A motor's signal plug needs a housing that turns its cable, 5.5 to 6.5 mm thick, to run along the motor toward −X. From the centre of its seat, Z up, M2 threads lie at X ±5.2, Y ±5.3. A round nine-way insert, 8.4 mm with a flat at X 3.5, ends at Z 5.4; its latch has a 2 mm wide barb, 7.9 to 9.1 up, that stands 0.5 mm out from X 3.45. An O-ring, 9.5 × 1 mm, seals the seat to IP65. The cable is held by a nut with M9 × 0.75 thread and a rubber bush. Further along, it must pass a row of screw heads that rise to Z 5.7, with their near edge 3.15 mm from the centreline and rounded to 0.7. The top may reach Z 18; the yearly need is 100,000.

The screw heads beside the cable set the height. With the neck's axis at 6.4 mm, a 6.5 mm cable runs straight past them with 0.15 mm to spare. That is tight, but a higher axis makes the plug taller.

The hood is moulded in PBT-GF30, parted at the seat, with a slide for neck, bore and latch pocket; the thread is cut later. A base of 15.8 × 15.4 × 5.4 mm carries the screws, and a barrel of 6.3 mm radius lies over it. Scallops beside the barrel make room for the heads.

These scallops come close to the 6.6 mm cable bore: by the front screws less than 0.3 mm of wall would remain. There the bore narrows to two flats 4.8 mm apart, which restores 1 mm. Only the cable's cores pass, so its jacket must end before them.

The insert's room has the matching flat, so it fits one way, and a pocket for the barb. The O-ring's recess is 0.1 mm tight and keeps the ring in place.

The model, in CadQuery:

```python
"""Encoder hood."""

from math import radians, sqrt, tan
import cadquery as cq

MOULD_DRAFT = 1
LEAD_IN = 0.3
SEAL_CORD = 1
GASKET_GAP = 0.8
KEY_FLAT = 0.7
BARB = 0.5
BARB_L = 1.2
BARB_W = 2
SIGNAL_LATCH = (3.45, 7.9)
SIGNAL_BASE, SIGNAL_AXIS, SIGNAL_SHOULDER = (15.8, 15.4, 5.4), 6.4, -10.1
BARREL_R, BARREL_END, BARREL_BACK_R, BARREL_CROWN_R, BARREL_FALL = 6.3, 7.5, 3, 6, 0.9
SIGNAL_SCREW_AT = [(x * 5.2, y * 5.3) for x in (-1, 1) for y in (-1, 1)]
SIGNAL_SCALLOP_R = 1.9
THROAT_W, THROAT_X = 4.8, -7.3  # between the front screws only the cores pass; the cable's jacket ends before it
WAY_D = 8.4
WAY_ROOM_H = 9.4
PLUG_SEAL_D, SEAL_HOLD = 9.5, 0.1  # the recess is tight round the seal, which so stays in it
GLAND_THREAD = 9
GLAND_L = 5
GLAND_BORE = 6.6
PLUG_HOLE_D = 2.3


def lean(depth, draft=MOULD_DRAFT):
    """How far a drafted wall moves in over that depth."""
    return depth * tan(radians(draft))


def half_section(*points):
    """The side section of the barb's pocket, from (x, z) points."""
    return cq.Workplane("XZ").polyline(points).close()


def rounded(width, height, radius, inset=0):
    return cq.Sketch().rect(width - 2 * inset, height - 2 * inset).vertices().fillet(radius - inset)


def gland_neck(shoulder, height):
    """The threaded neck of a plug, from its shoulder toward -X."""
    return (
        cq.Workplane("YZ", origin=(shoulder, 0, height))
        .circle(GLAND_THREAD / 2)
        .extrude(-GLAND_L)
        .faces("<X")
        .edges()
        .chamfer(LEAD_IN)
    )


def gland_bore(shoulder, height):
    depth = GLAND_L - shoulder
    return (
        cq.Workplane("YZ", origin=(-depth, 0, height))
        .circle(GLAND_BORE / 2)
        .extrude(depth, taper=MOULD_DRAFT)
    )


def scallops(places, radius, z, height):
    """Room for the screw heads and their driver, open toward the corners."""
    return (
        cq.Workplane("XY", origin=(0, 0, z))
        .pushPoints([(x, y * (1 + radius / abs(y))) for x, y in places])
        .slot2D(4 * radius, 2 * radius, 90)
        .extrude(height, taper=-MOULD_DRAFT)
    )


def catch(back, barb):
    """The barb's pocket in a hood's rear wall, in line with the gland's bore."""
    floor, top = back + BARB + 0.1, barb + BARB_L + 0.05
    return half_section(
        (0, barb - 0.05),
        (back, barb - 0.05),
        (floor, barb + BARB * tan(radians(30))),
        (floor, top),
        (0, top),
    ).extrude(BARB_W / 2 + 0.15, both=True)


def way_outline(z, inset, radius):
    """The section of the nine-way insert: round, with a flat at the rear that keys it to the hood."""
    flat = WAY_D / 2 - KEY_FLAT - inset
    half = sqrt(radius**2 - flat**2)
    return (
        cq.Workplane("XY", origin=(0, 0, z))
        .moveTo(flat, half)
        .threePointArc((-radius, 0), (flat, -half))
        .close()
    )


def signal_room():
    head = SIGNAL_BASE[2]
    inset = -0.05 - lean(head)
    room = way_outline(0, inset, WAY_D / 2 - inset).extrude(head, taper=MOULD_DRAFT)
    upper = way_outline(head, -0.05, WAY_D / 2 - 0.3).extrude(WAY_ROOM_H - head, taper=MOULD_DRAFT / 2)
    seal = cq.Workplane("XY").circle(PLUG_SEAL_D / 2 + SEAL_CORD - SEAL_HOLD).extrude(GASKET_GAP)
    return room.union(upper).union(seal)


def signal_bore():
    """The gland's bore narrows to two flats, which keep a wall toward the front screws' scallops."""
    half = THROAT_W / 2
    cheek = (
        cq.Workplane("XY")
        .polyline([(THROAT_X, half), (0, half - lean(-THROAT_X)), (0, GLAND_BORE), (THROAT_X, GLAND_BORE)])
        .close()
        .extrude(2 * BARREL_R)
    )
    return gland_bore(SIGNAL_SHOULDER, SIGNAL_AXIS).cut(cheek).cut(cheek.mirror("XZ"))


length, width, height = SIGNAL_BASE
top = SIGNAL_AXIS + BARREL_R + 0.1

# Barrel with a round back
barrel = (
    cq.Workplane("XY", origin=(0, 0, SIGNAL_AXIS))
    .moveTo(SIGNAL_SHOULDER, 0)
    .lineTo(BARREL_END, 0)
    .lineTo(BARREL_END, BARREL_R - BARREL_BACK_R)
    .tangentArcPoint((-BARREL_BACK_R, BARREL_BACK_R))
    .lineTo(-length / 2, BARREL_R)
    .lineTo(SIGNAL_SHOULDER, BARREL_R - 0.1)
    .close()
    .revolve(360, (0, 0, 0), (1, 0, 0))
)
skirt = (
    cq.Workplane("XY")
    .placeSketch(
        *[
            rounded(2 * BARREL_END, 2 * BARREL_R, BARREL_BACK_R, -0.02 - lean(SIGNAL_AXIS - z)).moved(
                cq.Location(cq.Vector(0, 0, z))
            )
            for z in (1, SIGNAL_AXIS)
        ]
    )
    .loft(ruled=True)
)

# Its crown falls away toward the back
side = (
    cq.Workplane("XZ")
    .polyline(
        [
            (SIGNAL_SHOULDER, 0),
            (BARREL_END + 0.2, 0),
            (BARREL_END + 0.2, top - BARREL_FALL),
            (SIGNAL_SHOULDER, top),
        ]
    )
    .close()
    .extrude(width, both=True)
    .edges("|Y")
    .edges(">X")
    .edges(">Z")
    .fillet(BARREL_CROWN_R)
)

base = (
    cq.Workplane("XY")
    .placeSketch(rounded(length, width, 2))
    .extrude(height, taper=MOULD_DRAFT)
    .faces(">Z")
    .edges()
    .fillet(0.4)
)
screw_holes = cq.Workplane("XY").pushPoints(SIGNAL_SCREW_AT).circle(PLUG_HOLE_D / 2).extrude(height)

hood = (
    barrel.union(skirt)
    .intersect(side)
    .cut(scallops(SIGNAL_SCREW_AT, SIGNAL_SCALLOP_R, height, 2 * BARREL_R))
    .union(base)
    .union(gland_neck(SIGNAL_SHOULDER, SIGNAL_AXIS))
    .cut(signal_room())
    .cut(catch(*SIGNAL_LATCH))
    .cut(signal_bore())
    .cut(screw_holes)
)

result = hood
```
